The column of an inspection robot stands on a flat deck, and its white covers begin 30 mm above it. This part closes that gap round the front and both sides, as a dark foot. Datum: the deck and the column's back plane.

- It must lie flush with the cover above: 290 mm wide, 300 mm deep, front corners rounded to 13.5 mm.
- At the back it meets two upright bars, 22 mm wide, level with the column's sides. An M4 screw comes through each bar from behind, 20 mm above the deck and 134 mm from the middle.
- Inside, a cable entry 147 mm wide reaches to 281 mm ahead of the back plane. The mast's foot is 230 mm wide. A battery cradle 243 mm wide starts 67 mm ahead of the back plane and runs out through it.
- In front, a camera ledge 54 mm wide lies on the column's face from 11 mm above the deck upward. A tray and two lamps stand on the deck, 2 and 3 mm ahead of that face.
- It must come off to the front with the mast in place.
- Boots, dust, drips and ammonia.
- 100 a year.

To come off to the front past a standing mast, the plinth has to be open at the back. It is a U of 1.5 mm aluminium 5052, laser-cut, bent and powder-coated black. The ledge, the tray and the lamps in front have to be taken off first, and the four screws of its foot drawn from below, with the robot raised.

The two front corners are rolled to 12 mm inside, which gives the 13.5 mm outside that the cover above has. The sheet's inner face stays 17.5 mm clear of the cable entry.

At the back each side turns inward by 21 mm. These returns lie on the upright bars, stiffen the free ends and take the screws. Sheet this thin holds no M4 thread, so each return has a 5.4 mm hole for a pressed-in nut. The screws then come from behind, and the front shows none.

The returns leave 248 mm between them, which is 2.5 mm a side round the battery cradle. Returns of 23 mm would leave only 0.5 mm a side, and folding tolerance and paint can use that up.

A plain U would not stand up to boots. Each side would be a strip 30 mm high and 300 mm long, held only by one screw at its back end, with nothing to fasten the front to the deck. Even with both ends clamped, a push of 60 N in the middle would give 60 x 300 / 8 = 2250 N mm on a section modulus of 30 x 1.5² / 6 = 11.25 mm³, so 200 MPa, and 5052-H32 yields at about 195 MPa. So the plinth has a flange at its foot, turned 16 mm inward along the front and both sides and stopping short of the corners, with a 1.5 mm slit at each end for the bend. Two M4 x 16 screws a side, 170 and 265 mm ahead of the back plane, hold it from under the deck, in pressed-in nuts 9 mm in from the outer face. The flange still clears the cable entry by 3 mm.

The longest free length is now the front, 290 mm from side to side. There the same push gives at most 60 x 290 / 4 = 4350 N mm. The flange lies edge-on to it and alone has 1.5 x 16² / 6 = 64 mm³, so 68 MPa. At the front flange's slits, 20 mm from the sides, only 26 mm of the wall's height is left. A push there gives 60 x 20 x 270 / 290 = 1117 N mm on 26 x 1.5² / 6 = 9.75 mm³, so 115 MPa. At the top edge, 30 mm up, 60 N over 80 mm of boot gives 60 x 30 = 1800 N mm on 80 x 1.5² / 6 = 30 mm³, so 60 MPa.

The deck and the 6 mm frame plate under it need a 4.5 mm hole for each of the four foot screws, 136 mm from the middle. These are asked of their designers.

The model, in CadQuery:

```python
"""Column plinth. z = 0 is the floor, 170 below the deck; the column's back plane is y = 120, and its front looks along -y."""

import cadquery as cq

SIDES = (-1, 1)
CLINCH = {4: (5.4, 7.9, 2), 5: (6.4, 8.7, 2), 6: (8.7, 11, 4)}  # self-clinching nuts: hole, body, height
DECK = 170
COLUMN = 145
FACE_Y = -180
COLUMN_BACK = 120
COVER_T = 1.5
COVER_R = 12
PLINTH_Z = 200
RETURN_X = 124  # 2.5 clear of the battery cradle
ROW_X = 134
FLANGE, FLANGE_HALF, FLANGE_YS = 16, 125, (-160, 112)  # at the foot: its width, half the front one's length, and the ends of the side ones
FOOT_SCREWS = [(s * 136, y) for s in SIDES for y in (-50, -145)]  # M4, from under the deck
ROW = [190, 240, 490, 553, 595, 738, 902, 1150, 1400, 1630]  # heights of the cover screws


def row(low, high):
    return [z for z in ROW if low < z < high]


def column_cover(low, high):
    """A cover round the column's front and sides, whose returns take clinch nuts."""
    cover = (
        cq.Workplane("XY", origin=(0, 0, low))
        .center(0, (FACE_Y + COLUMN_BACK) / 2)
        .rect(2 * COLUMN, COLUMN_BACK - FACE_Y)
        .extrude(high - low)
        .edges("|Z and <Y")
        .fillet(COVER_R + COVER_T)
        .edges("|Z and >Y")
        .fillet(2 * COVER_T)
        .faces("|Z")
        .shell(-COVER_T)
    )
    back = cq.Workplane("XZ", origin=(0, COLUMN_BACK, 0))
    opening = back.center(0, (low + high) / 2).rect(2 * RETURN_X, high - low).extrude(COVER_T)
    screws = (
        cq.Workplane("XZ", origin=(0, COLUMN_BACK, 0))
        .pushPoints([(s * ROW_X, z) for s in SIDES for z in row(low, high)])
        .circle(CLINCH[4][0] / 2)
        .extrude(COVER_T)
    )
    return cover.cut(opening).cut(screws)


def foot_flange(body, plane, face, inward, length):
    """A flange turned inward from the foot of a wall, between two bend reliefs."""
    bend = 2 * COVER_T
    inside, top = face + inward * COVER_T, DECK + bend + 1
    bent, end = face + inward * bend, face + inward * FLANGE
    relief = (
        cq.Workplane(plane)
        .polyline([(face, DECK), (inside, DECK), (inside, top), (face, top)])
        .close()
        .extrude(length / 2 + COVER_T, both=True)
    )
    flange = (
        cq.Workplane(plane)
        .moveTo(face, DECK + 2 * bend)
        .lineTo(face, DECK + bend)
        .tangentArcPoint((bent, DECK), relative=False)
        .lineTo(end, DECK)
        .lineTo(end, DECK + COVER_T)
        .lineTo(bent, DECK + COVER_T)
        .tangentArcPoint((inside, DECK + bend), relative=False)
        .lineTo(inside, DECK + 2 * bend)
        .close()
        .extrude(length / 2, both=True)
    )
    return body.cut(relief).union(flange)


plinth = column_cover(DECK, PLINTH_Z)
plinth = foot_flange(plinth, cq.Plane.named("YZ"), FACE_Y, 1, 2 * FLANGE_HALF)
for s in SIDES:
    side = cq.Plane.named("XZ", origin=(0, sum(FLANGE_YS) / 2, 0))
    plinth = foot_flange(plinth, side, s * COLUMN, -s, FLANGE_YS[1] - FLANGE_YS[0])
plinth = plinth.cut(
    cq.Workplane("XY", origin=(0, 0, DECK)).pushPoints(FOOT_SCREWS).circle(CLINCH[4][0] / 2).extrude(COVER_T)
)  # for clinch nuts

result = plinth
```
